- Closes one end of an underwater pressure tube and carries a dome or a port cap. 600 a year; one part serves both ends.
- Datum: tube axis and end face. The tube is 100 mm outside, with an 89 mm seal bore to 28 deep. A groove 2.6 wide and 1.3 deep, centred at 6.5, takes a 2.4 mm locking spring. Lead-in ramps end at 2.6 and 10.4. The spring enters by a slot 12 wide in the tube's top.
- Two notches in the tube's underside, 20 apart and 3.2 wide, set the angle by 3 mm pins 48.3 below the axis.
- Dome or cap: flat face from 76 to 95 mm diameter, held by eight M3 screws on a 103 circle, the first 22.5° from the top, which reach 4.5 past that face.
- An equipment tray stands 26 inside the tube end on four M3 screws at radius 39.3, each 45° from the vertical, which reach 5.4 into this part.
- Nuts behind the cap reach 35.5 from the axis.
- Sea water at 1.5 MPa; 0.07 MPa outward at most.

Outside pressure presses the flange onto the tube with 1.5 × π/4 × 89² = 9.3 kN, so a broad shoulder has to take it. The part is turned from thick 6061 tube and anodised against sea water.

An 8 mm thick, 112 mm collar bears on the tube's end, and an 88.8 mm plug reaches 26 mm in. Two O-ring grooves with an 85 mm root squeeze 2.5 mm cord by 0.5 mm. They lie 12 and 22 mm from the tube's end: the first just behind the second ramp, and 10 mm apart so that one ring climbs a ramp at a time.

A groove with an 86.4 mm root matches the tube's, and the spring between them resists the outward 435 N. The face groove is 1.55 mm deep for 2 mm cord. The cap's threads lie outside that ring, so they may run through.

The 72 mm bore clears the nuts. The tray's threads are blind, 7 mm deep, in the 6.5 mm wall behind the seal grooves.

CAD program (OpenSCAD, mm):

```openscad
// Flange. z = 0 is the face toward the dome or cap, and +z points out of the tube, whose end face lies at z = -8; +x points up.

$fn = 96;
eps = 0.01;

SEAL_BORE = 89;
PLUG_D = 88.8;
PLUG_L = 26;
FLANGE_D = 112;
FLANGE_T = 8;
FLANGE_BORE = 72;
LOCK_W = 2.6;
LOCK_DEPTH = 1.3;
LOCK_AT = 6.5;
SEAL_ROOT = 85;
SEAL_W = 3.3;
SEAL_AT = [12, 22];
FACE_SEAL_D = 82;
FACE_CORD = 2;
FACE_W = 2.7;
FACE_DEPTH = 1.55;
// two pins in notches of the tube's outside, too far apart to enter the spring's slot
KEY_X = -48.3;
KEY_Y = 10;
KEY_D = 3;
KEY_L = 8;
KEY_SEAT_D = 2.98;
KEYS = [[KEY_X, -KEY_Y], [KEY_X, KEY_Y]];
CAP_PCD = 103;
CAP_SCREWS = 8;
TRAY_R = 39.3;
TRAY_ANGLES = [45, 135, 225, 315];

// A blind hole up from z = 0, narrowing to its core and ending in a point.
module stepped_hole(d, depth, core, core_depth, tip) {
    rotate_extrude()
        polygon([
            [0, -eps], [d / 2, -eps], [d / 2, depth],
            [core / 2, depth], [core / 2, core_depth], [0, core_depth + tip]
        ]);
}

// A blind thread, and its tap drill running on for two pitches to a point.
module tapped(d, pitch, depth) {
    core = d - pitch;
    stepped_hole(d, depth, core, depth + 2 * pitch, 0.3 * core);
}

FLANGE_SECTION = [
    [FLANGE_BORE / 2 + 0.5, 0],
    [FLANGE_D / 2 - 0.5, 0],
    [FLANGE_D / 2, -0.5],
    [FLANGE_D / 2, 0.5 - FLANGE_T],
    [FLANGE_D / 2 - 0.5, -FLANGE_T],
    [PLUG_D / 2, -FLANGE_T],
    [PLUG_D / 2, 1.5 - FLANGE_T - PLUG_L],
    [PLUG_D / 2 - 0.6, -FLANGE_T - PLUG_L],
    [FLANGE_BORE / 2, -FLANGE_T - PLUG_L],
    [FLANGE_BORE / 2, -0.5]
];
// root diameter, width, middle
FLANGE_GROOVES = [
    [SEAL_BORE - 2 * LOCK_DEPTH, LOCK_W, -FLANGE_T - LOCK_AT],
    for (at = SEAL_AT) [SEAL_ROOT, SEAL_W, -FLANGE_T - at]
];
CAP_ANGLES = [for (k = [0 : CAP_SCREWS - 1]) 360 / CAP_SCREWS * (k + 0.5)];
FACE_GROOVE_R = (FACE_SEAL_D + FACE_CORD) / 2;
TRAY_TAP = 7;

module section() {
    difference() {
        polygon(FLANGE_SECTION);
        for (g = FLANGE_GROOVES)
            translate([g[0] / 2, g[2] - g[1] / 2])
                square([PLUG_D / 2 + 1 - g[0] / 2, g[1]]);
        translate([FACE_GROOVE_R - FACE_W / 2, -FACE_DEPTH])
            square([FACE_W, FACE_DEPTH + eps]);
    }
}

difference() {
    rotate_extrude($fn = 360) section();

    for (angle = CAP_ANGLES)
        rotate([0, 0, angle])
            translate([CAP_PCD / 2, 0, -FLANGE_T - eps])
                cylinder(d = 3, h = FLANGE_T + 2 * eps);

    for (angle = TRAY_ANGLES)
        rotate([0, 0, angle])
            translate([TRAY_R, 0, -FLANGE_T - PLUG_L])
                tapped(3, 0.5, TRAY_TAP);

    for (key = KEYS)
        translate([key[0], key[1], -FLANGE_T])
            stepped_hole(KEY_SEAT_D, KEY_L / 2, KEY_D - 0.2, KEY_L / 2 + 0.5, 0.85);
}
```
